A lithium pouch cell of 3.8 g lies in the belly of a small quadcopter, under the circuit board. Between the board's underside and the insulating film on the cell there is a gap of 3.1 mm. Please design what keeps the cell down on the belly's floor in flight and in a crash.

The cell may swell by 0.6 mm over its life, and it must not be squeezed hard when it does. During assembly the board is upside down with the cell on top, so the cell also has to stay put before the belly is closed. The film offers a flat area of 15.4 × 14 mm. The board carries other parts round the edges of this space, so keep to the middle. Yearly need: 100,000.

The gap changes as the cell ages, so the filler has to be soft over a long stroke. Foam does that, and adhesive on both faces holds the cell to the board while everything is upside down. It is die cut from sheet.

At 4 mm thick it is squeezed to 3.1 mm, or by 23%, when new. With the cell swollen by 0.6 mm the gap is 2.5 mm and the squeeze 38%, which still leaves room to give. A pad only 3 mm thick would not touch both faces at first. The 10 × 10 mm square sits inside the film with at least 1 mm to spare on every side, and leaves the edges of the space to the board's parts. Its corners are rounded to 1 mm.

The model, in FreeCAD:

```python
"""Cell pad."""

import FreeCAD as App
import Part
from FreeCAD import Vector

CELL_PAD_W = 10
CELL_PAD_T = 4
PAD_CORNER = 1
width = CELL_PAD_W
length = CELL_PAD_W
thickness = CELL_PAD_T

pad = Part.makeBox(width, length, thickness, Vector(-width / 2, -length / 2, 0))
corners = [e for e in pad.Edges if e.BoundBox.ZLength > thickness / 2]
result = pad.makeFillet(PAD_CORNER, corners)

Part.show(result)
```
